- Holds the rear wheel of a robotic mower and swivels through full circles.
- Datum: swivel axis at ground level, z up, mm.
- Steel stem on the axis: 9.8 in diameter, lower end at z 84, a 14 mm collar with its underside at z 98, knurled below the collar. Fork and stem must never part.
- Wheel: 80 in diameter, tread 26 wide, hub 30 wide, centred at z 40 and 22 behind the axis.
- Axle: 6 mm pin with 39.4 between its head and its clip.
- Fixed screw heads above reach down to z 97.6, between 12 and 22 from the axis.
- Room: inside the wheel's own sweep, 62 radius.
- Load: 55 N upward and 45 N sideways, both at the ground.
- Wet grass, grit and sun. 60,000 a year.

Pressing or screwing a stem into plastic can work loose, so the fork is moulded round it. Glass-filled nylon has the stiffness for thin legs and takes the insert well. On a smooth stem only the nylon's shrinkage would keep the fork from turning or dropping off. The nylon therefore fills a groove round the stem, 8 mm across from z 90 to 93, which keeps the fork from dropping, and a straight knurl of 26 notches, 0.4 mm deep from z 86 to 97, which keeps it from turning. Both are asked of the stem's designer in these sizes, with 9.8 mm left over the knurl. If the whole 11.5 kg mower hung from one fork, the nylon in the groove would see 113 / (π × 9.8 × 3) = 1.2 MPa in shear; 45 N at the 22 mm trail, with the swivel jammed, gives 990 / (26 × 0.8 × 8 × 4.9) = 1.2 MPa in the notches. The groove leaves the stem strong enough: both ground loads together bend it there with at most √((45 × 93)² + (55 × 22)²) = 4,360 Nmm, or 4,360 / (π × 8³ / 32) = 87 MPa, less than half of what mild steel yields at.

The legs stand 30 mm apart at the crown and open downward by 0.6° a side, so the core draws out. At the axle that gives the hub 0.9 mm of play. With legs 4 mm thick the fork is 38.9 mm wide there, and the axle's 39.4 mm grip leaves 0.5 mm.

The worst load is sideways. If one leg takes all 45 N at the axle, 44 mm below the crown, the stress is 1,980 / (47.5 × 4² / 6) = 16 MPa. The legs therefore widen from the axle eye to 47.5 mm at the crown.

A 17.5 mm boss surrounds the stem up to its collar. Four ribs brace the boss and stop at z 95, so they swing 2.6 mm below the screw heads. The crown clears the wheel by 4 mm.

The model, in CadQuery:

```python
"""Caster fork."""

import math
import cadquery as cq

DRAFT = 1
CASTER_R = 40
CASTER_TRAIL = 22
CASTER_BEARING = (10, 26, 8, 15.1)  # 6000: bore, outside, width, inner ring
CASTER_SEAT_Z = 100
FORK_CROWN_Z, FORK_GAP, FORK_T, STEM_TOP_Z, AXLE_D = 84, 30, 4, 151.5, 6
STEM_COLLAR_Z = CASTER_SEAT_Z - 2
STEM_D = CASTER_BEARING[0] - 0.2
STEM_COLLAR_D = 14
STEM_WAIST = (8, 90, 93)  # the groove that keeps the fork from dropping off: diameter, from z, to z
KNURL = (26, 0.4, 86, 97)  # it keeps the fork from turning: notches, depth, from z, to z


def tan(degrees):
    return math.tan(math.radians(degrees))


def polar(r, degrees, at=(0, 0)):
    return at[0] + r * math.cos(math.radians(degrees)), at[1] + r * math.sin(math.radians(degrees))


def post(at, d, root, tip, draft=DRAFT):
    """A drafted round along z, d across at its tip and wider toward its root."""
    h = abs(tip - root)
    return cq.Workplane(obj=cq.Solid.makeCone(d / 2 + h * tan(draft), d / 2, h, cq.Vector(at[0], at[1], root), cq.Vector(0, 0, tip - root)))


def rib(a, b, t, root, tip, draft=0.5):
    """A drafted rib from a to b, t thick at its tip."""
    length, h = math.dist(a, b), abs(tip - root)
    grow = h * tan(draft)
    return (
        cq.Workplane("XY", origin=(0, 0, root))
        .rect(length + 2 * grow, t + 2 * grow)
        .workplane(offset=tip - root)
        .rect(length, t)
        .loft(ruled=True)
        .rotate((0, 0, 0), (0, 0, 1), math.degrees(math.atan2(b[1] - a[1], b[0] - a[0])))
        .translate(((a[0] + b[0]) / 2, (a[1] + b[1]) / 2, 0))
    )


def turned(profile):
    """A solid of revolution about z from (r, z) points."""
    return cq.Workplane("XZ").polyline(profile).close().revolve(360, (0, 0, 0), (0, 1, 0))


def fork_wedge(half, top):
    """What lies within half of the middle plane at the crown, opening downward."""
    low = half + (FORK_CROWN_Z - 10) * tan(0.6)
    high = half - (top - FORK_CROWN_Z) * tan(0.6)
    return cq.Workplane("YZ").polyline([(-low, 10), (low, 10), (high, top), (-high, top)]).close().extrude(70, both=True)


def stem_profile():
    r, low, (waist, z0, z1) = STEM_D / 2, FORK_CROWN_Z, STEM_WAIST
    return [(0, low), (r - 0.5, low), (r, low + 0.8), (r, z0), (waist / 2, z0), (waist / 2, z1), (r, z1), (r, STEM_COLLAR_Z), (STEM_COLLAR_D / 2, STEM_COLLAR_Z), (STEM_COLLAR_D / 2, CASTER_SEAT_Z), (r, CASTER_SEAT_Z),
            (r, STEM_TOP_Z - 0.5), (r - 0.5, STEM_TOP_Z), (0, STEM_TOP_Z)]


crown = FORK_CROWN_Z + FORK_T
fork = (
    cq.Workplane("XZ")
    .moveTo(11, crown)
    .lineTo(13, FORK_CROWN_Z)
    .lineTo(*polar(11, -33, (-CASTER_TRAIL, CASTER_R)))
    .threePointArc((-CASTER_TRAIL, CASTER_R - 11), polar(11, 184, (-CASTER_TRAIL, CASTER_R)))
    .lineTo(-34.5, FORK_CROWN_Z)
    .lineTo(-32.5, crown)
    .close()
    .extrude(30, both=True)
    .intersect(fork_wedge(FORK_GAP / 2 + FORK_T, crown + 1))
    .cut(fork_wedge(FORK_GAP / 2, FORK_CROWN_Z))
    .union(post((0, 0), 17.5, crown - 1, STEM_COLLAR_Z))
)
for a, reach in ((90, 17), (270, 17), (160, 27), (200, 27)):
    fork = fork.union(rib(polar(7, a), polar(reach, a), 2.4, crown - 1, STEM_COLLAR_Z - 3))
fork = fork.cut(turned(stem_profile()))  # moulded round the stem and into its groove

# the nylon that fills the knurl's notches
notches, deep, low, high = KNURL
notch = cq.Workplane("XY").polyline([(0, 0), (deep + 0.1, -deep - 0.1), (deep + 0.1, deep + 0.1)]).close().extrude(high - low).val()
fork = fork.union(
    cq.Workplane("XY", origin=(0, 0, low))
    .polarArray(STEM_D / 2 - deep, 0, 360, notches)
    .eachpoint(lambda loc: notch.moved(loc), True)
)

axle = cq.Workplane("XZ", origin=(-CASTER_TRAIL, 0, CASTER_R)).circle((AXLE_D + 0.1) / 2).extrude(30, both=True)
result = fork.cut(axle)
```
